A small waterproof servo needs its underside closed, with the motor and circuit board kept in place. Measure in mm from mid-body and the servo's base, z up.

1. It meets the housing at z 2.8. The housing is 34.9x16.3 outside and 32.4x13.8 inside, with R1.9 screw posts at x ±15.4, y ±6.1.
2. Four 1.6 screws enter there from below. Their heads, ⌀2.8x0.8, seat at z 1.5 and may not stand below the base.
3. The motor, ⌀12 at x -7.05, ends at z 2.3, with a ⌀4 boss 0.6 longer. Two solder tags at y ±4.4, each 1.4 wide, reach down to z 1.4, and their wires to z 1.3. It must not drop.
4. The board's underside is at z 4.8, and its top bears on ribs in the housing. Free spots for support are at x 5.7, y ±5.9, and a 2 mm foam pad, 3.2x7.2, at x 10.1.
5. A grommet flange 6.6 wide sits inside the +x wall.
6. Spray and puddles reach it. Make 200,000 yearly.

Everything here stands up from one floor, so a single moulding in PBT-GF30 does it, drawn straight from the seam. The floor is 1.1 mm thick.

A lip 0.6 high enters the housing with 0.05 play, follows the screw posts, and gives sealant a path to fill. It is cut away at the grommet and thinned round the motor. The outside is 0.03 a side smaller than the housing, so the cover can stand proud by no more than a few hundredths.

The corners are recessed to z 1.5, which leaves the screw heads 0.7 above the base. A ring round the motor's boss stops 0.15 short of the can: it backs the motor without forcing it upward. Two tapered posts end 0.03 under the board. A rib presses the foam by 0.6 mm, enough to hold the board while taking up moulding errors.

The model, in CadQuery:

```python
"""Bottom cover."""

import math
import cadquery as cq

LENGTH = 34.6
WIDTH = 16
CORNER_R = 0.8
EDGE_R = 0.3
LOWER_SEAM, UPPER_SEAM = 2.8, 20.6
DRAFT = 0.5
COVER_DRAFT = 3
OUTPUT_X = 8.9
COVER_EDGE_R, COVER_STEP, RECESS_Z, RECESS_R, RECESS_BLEND = 1, 0.03, 1.5, 1.7, 1.2
WALL, RIB, LEAD_IN = 1.1, 0.8, 0.3
DECK_UNDER = 17.3
SCREW_X, SCREW_Y, POST_R = 15.4, 6.1, 1.9
SCREW_CLEAR_D = 1.8
LIP_PLAY, LIP_T, LIP_H = 0.05, 0.85, 0.6
PIN_CENTRES, OUTPUT_CENTRES = 7.2, 8.75
SLIP_PLAY = 0.03
END_PLAY = 0.1
FLOAT = 0.15
TIP_GAP = 0.15
MIDDLE_X = OUTPUT_X - OUTPUT_CENTRES
MOTOR_X = MIDDLE_X - PIN_CENTRES
MOTOR_D = 12
MOTOR_L = 15
MOTOR_BOSS_D = 4
BOARD_Z = 4.8
BOARD_POST_X, BOARD_POST_Y = 5.7, 5.9
PAD_X = 10.1
PAD_W = 7.2
PAD_T = 2
PAD_SQUEEZE = 0.6
NOTCH_W = 5.4
GROMMET_FLANGE = 0.8
GROMMET_RIM = 0.6
SCREWS = [(sx * SCREW_X, sy * SCREW_Y) for sx in (-1, 1) for sy in (-1, 1)]


def lean(height, angle=DRAFT):
    """How far a drafted wall moves over this height."""
    return height * math.tan(math.radians(angle))


def level(z, x=0, y=0):
    return cq.Workplane("XY", origin=(x, y, z))


FOOT_GROWTH = lean(UPPER_SEAM - LOWER_SEAM)  # the middle case is this much wider a side at its foot
END_WALL_X = LENGTH / 2 - WALL


def rounded_outline(length, width, radius, grow=0):
    return cq.Sketch().rect(length + 2 * grow, width + 2 * grow).vertices().fillet(radius + grow)


def drafted_block(z, length, width, radius, foot_grow, seam_grow):
    """A rounded block from z up to the seam, grown by these amounts at its foot and at the seam."""
    foot = rounded_outline(length, width, radius, foot_grow)
    top = rounded_outline(length, width, radius, seam_grow).moved(cq.Location((0, 0, LOWER_SEAM - z)))
    return level(z).placeSketch(foot, top).loft(ruled=True)


def room_outline(z, inset=0):
    """The room inside the walls and the four screw posts; the lips follow it."""
    fillet_r = WIDTH / 2 - WALL - SCREW_Y
    post, bend = POST_R + inset, fillet_r - inset
    x, y = SCREW_X - POST_R - fillet_r, SCREW_Y - POST_R - fillet_r
    corner = [(x, SCREW_Y + bend), (x + bend, SCREW_Y), (SCREW_X, SCREW_Y - post), (SCREW_X + bend, y)]
    outline = level(z).moveTo(-x, SCREW_Y + bend)
    for sx, sy in ((1, 1), (1, -1), (-1, -1), (-1, 1)):
        turns = [(sx * u, sy * v) for u, v in corner]
        if sx * sy < 0:
            turns.reverse()
        outline = outline.lineTo(*turns[0])
        for end in turns[1:]:
            outline = outline.tangentArcPoint(end, relative=False)
    return outline.close()


def inside_lip():
    """What the lip leaves open"""
    inset = LIP_PLAY + LIP_T
    return (
        cq.Sketch()
        .rect(LENGTH - 2 * (WALL + inset), WIDTH - 2 * (WALL + inset))
        .push(SCREWS)
        .circle(POST_R + inset, mode="s")
        .reset()
        .vertices()
        .fillet(LEAD_IN)
    )


def room_prism(z0, z1, inset=0, angle=DRAFT):
    """The room from z0 up to z1, with walls that lean inward."""
    wires = [room_outline(z0, inset).val(), room_outline(z1, inset + lean(z1 - z0, angle)).val()]
    return cq.Workplane(obj=cq.Solid.makeLoft(wires, True))


def lip(z):
    """The locating rim that enters the case part above, with its lead-in"""
    return (
        room_outline(z, LIP_PLAY)
        .extrude(LIP_H - LEAD_IN)
        .union(room_prism(z + LIP_H - LEAD_IN, z + LIP_H, LIP_PLAY, 25))
        .cut(level(z).placeSketch(inside_lip()).extrude(LIP_H))
    )


def cover_blank(z):
    """The cover's drafted walls, from z up to the seam."""
    rim = FOOT_GROWTH - COVER_STEP
    return drafted_block(z, LENGTH, WIDTH, CORNER_R, rim - lean(LOWER_SEAM - z, COVER_DRAFT), rim)


# recessed at its corners for the screw heads, and blended all round
recess = drafted_block(0, 4 * RECESS_R, 4 * RECESS_R, RECESS_R, lean(LOWER_SEAM, COVER_DRAFT), 0).val()
recesses = (
    level(0)
    .pushPoints([(x + math.copysign(RECESS_R, x), y + math.copysign(RECESS_R, y)) for x, y in SCREWS])
    .eachpoint(lambda loc: recess.moved(loc))
)
base = (
    cover_blank(0)
    .cut(recesses)
    .edges()
    .filter(
        lambda e: e.BoundingBox().zlen > RECESS_Z
        and (abs(e.Center().x) > SCREW_X + 1 or abs(e.Center().y) > SCREW_Y + 1)
    )
    .fillet(RECESS_BLEND)
    .edges("<Z")
    .fillet(COVER_EDGE_R)
)

cover = cover_blank(RECESS_Z).edges("<Z").fillet(EDGE_R).union(base)

# Hollow and lip
cover = cover.cut(level(WALL).placeSketch(inside_lip()).extrude(LOWER_SEAM - WALL))
cover = cover.union(lip(LOWER_SEAM))
cover = cover.cut(
    level(LOWER_SEAM, END_WALL_X).box(
        3 * GROMMET_FLANGE,
        NOTCH_W + 2 * GROMMET_RIM + 2 * END_PLAY,
        LIP_H,
        centered=(True, True, False),
    )
)

# Room round the motor, a ring that backs it, and a rib that presses the pad
backing = DECK_UNDER - MOTOR_L - FLOAT
cover = cover.cut(
    level(backing, MOTOR_X).circle(MOTOR_D / 2 + TIP_GAP).extrude(LOWER_SEAM + LIP_H - backing)
)
cover = cover.union(
    level(WALL, MOTOR_X)
    .circle(MOTOR_BOSS_D / 2 + LEAD_IN + RIB)
    .circle(MOTOR_BOSS_D / 2 + LEAD_IN)
    .extrude(backing - WALL)
)
cover = cover.union(
    level(WALL, PAD_X).slot2D(PAD_W - 1, WALL, 90).extrude(BOARD_Z - PAD_T + PAD_SQUEEZE - WALL)
)

# Two posts trap the board's motor end against the housing's ribs
height = BOARD_Z - SLIP_PLAY - WALL
post = cq.Solid.makeCone(WALL / 2 + lean(height, COVER_DRAFT / 2), WALL / 2, height)
cover = cover.union(
    level(WALL)
    .pushPoints([(BOARD_POST_X, way * BOARD_POST_Y) for way in (-1, 1)])
    .eachpoint(lambda loc: post.moved(loc))
)

# Screw holes
cover = cover.cut(
    level(RECESS_Z).pushPoints(SCREWS).circle(SCREW_CLEAR_D / 2).extrude(LOWER_SEAM - RECESS_Z)
)

result = cover
```
